Design the front ring of a geared hip drive. It holds the output bearing, centres the drive on the robot's limb and closes the grease space.

Datum: the face that meets the limb is z = 0; the output points to +z.

- Limb: 68 mm bore, at least 8 mm deep.
- Output bearing: 80 mm outside, 13 mm wide, outer ring split, from z −15 to −2. In front of it lies a 70 × 79.8 mm shim, 0.3 mm thick once peeled.
- Ring gear: 80 mm outside, front face at z −15. It must be clamped through the bearing and centred.
- Housing: 96 mm outside, face at z −16.5, eight M4 threads on an 88 mm circle and two M3 threads on the same circle, midway between M4 holes.
- Hub: 60.6 mm, with an O-ring 1.5 mm thick in a 58.5 mm groove from z −1 to 1.
- Loads: 130 N m of torque, 1.5 kN along the axis, 180 N m of tilt.
- 600 a year.

Every working surface is round and concentric, so the ring is turned from 7075-T6, then drilled and anodised.

One 80 mm bore takes both the bearing and the first 1.5 mm of the ring gear, so gear and output share a centre. The bore ends at a lip at z −1.73. Bearing and shim need 13.3 mm and find 13.27, so the screws nip the split ring and the gear by 0.03 mm.

The lip is bored to 61 mm. It is 3.73 mm thick inside the pilot but only 1.73 mm over the shim, where the limb's face backs it. It clears the hub by 0.2 mm a side and squeezes the O-ring by 0.25 mm. Outside, a 67.96 mm pilot stands 2 mm high and slides into the limb.

The wall is 8 mm. The eight M4 holes go straight through, so the limb's own screws clamp the whole drive. Two M3 screws hold it together on the bench; their heads seat 5.5 mm below the face, out of the limb's way.

The part in build123d (millimetres):

```python
"""Large nose."""

import math
from collections import namedtuple
from types import SimpleNamespace
from build123d import *

Z = Vector(0, 0, 1)
CLEARANCE = {2: 2.4, 2.5: 2.9, 2.9: 3.4, 3: 3.4, 4: 4.5, 5: 5.5, 6: 6.6}
HEAD = {2: 3.8, 2.5: 4.5, 2.9: 5.5, 3: 5.5, 4: 7, 5: 8.5, 6: 10}
LEAD_IN = 0.4
SLIP = 0.04  # comes off a pilot's diameter
BALL_BEARINGS = {"688": (8, 16, 5, 10.6), "6801": (12, 21, 5, 14.9), "6804": (20, 32, 7, 23.8), "6902": (15, 28, 7, 19.2)}  # bore, outside, width, inner ring
BEARING_FITS = {size: (bore + 0.005, outside - 0.01, width) for size, (bore, outside, width, _) in BALL_BEARINGS.items()}  # journal k5, seat M7, width
Bolts = namedtuple("Bolts", "points way d length grip sink kind", defaults=(0, "ISO4762"))
DOWEL_D, DOWEL_L = 4, 12


def circle_points(plane, d, angles):
    return [plane.from_local_coords((d / 2 * math.cos(math.radians(a)), d / 2 * math.sin(math.radians(a)), 0)) for a in angles]


NOSE_LIP = 2
NOSE_PILOT = 2
RING_PILOT = 1.5  # the ring gear centres the nose on the housing
SHIM = 0.3
NIP = 0.03
MAGNET_OVERHANG = 2
MAGNET_GAP = 0.4
POLE_RING_HUB = (10.4, 3.6)
BOARD = 1.6
CARRIER_SCREW_ANGLES = (30, 150, 270)
CORNER_ANGLES = (45, 135, 225, 315)
NOSE_SCREW_ANGLES = (90, 270)


def drive(**sizes):
    """A drive's sizes, and the stations along its axis that follow from them."""
    d = SimpleNamespace(**sizes)
    d.ratio = math.prod(ratio for ratio, _, _ in d.stages)
    d.journal, d.seat, d.bearing_width, _ = BALL_BEARINGS[d.bearing]
    d.journal_fit, d.seat_fit, _ = BEARING_FITS[d.bearing]
    d.roller_end = -NOSE_LIP - d.roller_width
    d.front = d.roller_end - RING_PILOT
    d.gear_end = d.roller_end - d.gear_length
    d.gear_bore = d.gear * 0.86
    d.stack_start = d.gear_end - d.web - 1 - d.winding
    d.stack_end = d.stack_start - d.stack
    d.rear = d.stack_end - d.winding - 2
    d.front_bearing = d.gear_end - 1 - d.bearing_width
    d.collar = d.stack_end - MAGNET_OVERHANG
    d.rear_bearing = d.collar - 1.5 - d.bearing_width
    d.tail = d.rear_bearing - POLE_RING_HUB[1]
    d.board = d.tail - MAGNET_GAP
    d.lid = d.board - d.room
    d.lip, d.pilot = d.hub + 0.4, d.hub + 7.4
    d.sockets = dict(zip(("J1", "J2"), sizes.get("sockets_at", (d.window / 4 - 0.5, 0.5 - d.window / 4))))
    d.lead_circle = (d.stator + d.stator_bore) / 2 - d.rim + 1.3
    d.carrier_screws = Bolts(circle_points(Plane.XY.offset(d.roller_end), d.carrier_circle, CARRIER_SCREW_ANGLES), Z, *d.carrier_screw)
    d.nose_screws = Bolts(circle_points(Plane.XY.offset(d.front), d.mount_circle, NOSE_SCREW_ANGLES), Z, *d.nose_screw)
    d.cover_screws = Bolts(circle_points(Plane.XY.offset(d.rear), (d.outside + d.stator) / 2, CORNER_ANGLES), -Z, *d.cover_screw)
    d.board_screws = Bolts(circle_points(Plane.XY.offset(d.board), d.board_d - 6.5, d.board_angles), -Z, *d.board_screw, BOARD)
    return d


LARGE_FRAME = dict(size="Large", outside=96, roller_bore=50, roller_outside=80, roller_width=13, roller_circle=64.3, roller=4.9, shim=70, gear=80, peg=5, dowel=(DOWEL_D, DOWEL_L),
                   web=3, stator=85, stator_bore=63, rotor_bore=51, winding=5.5, rim=2.2, lead=2.6, awg=12, bearing="6801", hub=60.6, hub_circle=42, hub_screw=6, hub_thread=9, spigot=20,
                   spigot_height=3, carrier_circle=36, carrier_pin=6, carrier_screw=(5, 20, 14, 40), mount_circle=88, mount_angles=[22.5 + a for a in range(0, 360, 45)],
                   nose_screw=(3, 16, 11, 6), cover_screw=(3, 20, 14.5, 8), board_d=78, board_angles=(60, 130, 230, 300), board_screw=(2.5, 5), room=12.8, lid_wall=1.5, window=32, tongue=44, latch=15, notch=5)
HIP_FRAME = dict(LARGE_FRAME, name="Hip", motor="Hip", stack=13, amps=12, gear_length=20, stages=((6, 3, 3), (6, 3, 7.3)), rod=50, plate=8, mount_screw=(4, 30, 3.8))
HIP = drive(**HIP_FRAME, driver="Large")


def mount_bolts(d, seat=Plane.XY):
    """Through the link's plate and the nose into the housing."""
    size, length, under_head = d.mount_screw
    return Bolts(circle_points(seat.offset(d.front), d.mount_circle, d.mount_angles), seat.z_dir, size, length, under_head - d.front, d.plate - under_head)


def turned(profile):
    """Revolves (diameter, z) about z; a third number chamfers that corner."""
    corners, points = [Vector(p[0] / 2, p[1]) for p in profile], []
    for i, corner in enumerate(corners):
        near = (corners[i - 1], corners[(i + 1) % len(corners)])
        points += [corner + (n - corner).normalized() * profile[i][2] for n in near] if len(profile[i]) > 2 else [corner]
    with BuildSketch(Plane.XZ) as half:
        add(Face(Wire.make_polygon(points)))
    revolve(half.sketch, Axis.Z)


def rounds(points, way, d, start, end, mode=Mode.ADD):
    """A cylinder at each point, from start to end along way."""
    with Locations(*[Plane(Vector(p) + way * (start + end) / 2, z_dir=way) for p in points]):
        Cylinder(d / 2, abs(end - start), mode=mode)


def holes(points, way, d, start, end):
    rounds(points, way, d, start, end, Mode.SUBTRACT)


def clearance(*patterns):
    for b in patterns:
        holes(b.points, b.way, CLEARANCE[b.d], 0, b.grip)
        if b.sink:
            holes(b.points, b.way, HEAD[b.d] + 0.6, b.grip, b.grip + b.sink)


LIP_FACE = SHIM - NIP - NOSE_LIP
d = HIP

pilot = d.pilot - SLIP
seat = [(d.gear, d.roller_end), (d.roller_outside, d.roller_end, LEAD_IN)] if d.gear > d.roller_outside else []
with BuildPart() as nose:
    turned([(d.lip, NOSE_PILOT, LEAD_IN), (pilot, NOSE_PILOT, LEAD_IN), (pilot, 0), (d.outside, 0, LEAD_IN), (d.outside, d.front, LEAD_IN), (d.gear, d.front, LEAD_IN), *seat,
            (d.roller_outside, LIP_FACE), (d.lip, LIP_FACE)])
    clearance(mount_bolts(d), d.nose_screws)

result = nose.part
```
